A microscope's specimen plate slides 20 mm on a brass disc, and this part guides it and keeps it from lifting when the stand is tilted. It runs in a dovetail groove cut in the disc's top: 7 mm wide at the mouth, 2.5 mm deep, with flanks 30 degrees from upright. The 4 mm plate lies on the disc above it and has countersunk clearance holes for two M2 screws, 24 mm apart along the groove. At one place the screw is longer and reaches 4 mm below the plate, where it acts as the end stop in a deeper slot. Motion is slow, by hand, on grease. With two to a plate, 400 are needed a year.

The runner is a plain dovetail strip that hangs from the plate by its screws. Milling it separately leaves the plate flat underneath, and one form-milled length of brass can be cut into many runners.

Its mouth is 6.92 mm wide, which leaves 0.04 mm at each side; the flanks are lapped in to that and greased. It is 2.4 mm deep in a 2.5 mm groove, so it never touches the floor, and the plate's weight rests on the broad face of the disc.

The length is 36 mm, about five times the width of the mouth, to limit skew. Two holes, 24 mm apart and 6 mm from the ends, are drilled 1.6 mm and tapped M2 to take the screws, since the plate's own holes are clear of the thread. The program draws them plain, at the thread's full 2 mm; drilled to that size they would hold nothing. They go right through, so the same piece also accepts the longer stop screw.

The part in CadQuery (millimetres):

```python
"""Runner."""

import math
import cadquery as cq

PLAY = 0.04  # of a running fit; slides and split bearings are lapped in to it
FLANK = math.tan(math.radians(30))  # of all dovetails and vees
RUNNER_W = 7
RUNNER_DEPTH = 2.5
RUNNER_L = 36
RUNNER_SPAN = 24
PX = (1, 0, 0)
NZ = (0, 0, -1)


def dovetail(mouth, depth):
    """Corners (depth, across) of a 60 degree dovetail."""
    root = mouth / 2 + depth * FLANK
    return [(0, mouth / 2), (depth, root), (depth, -root), (0, -mouth / 2)]


runner = (
    cq.Workplane(cq.Plane(origin=(0, 0, 0), xDir=NZ, normal=PX))
    .polyline(dovetail(RUNNER_W - 2 * PLAY, RUNNER_DEPTH - 0.1))
    .close()
    .extrude(RUNNER_L / 2, both=True)
    .faces(">Z")
    .workplane(origin=(0, 0, 0))
    .pushPoints([(-RUNNER_SPAN / 2, 0), (RUNNER_SPAN / 2, 0)])
    .hole(2)
)

result = runner
```
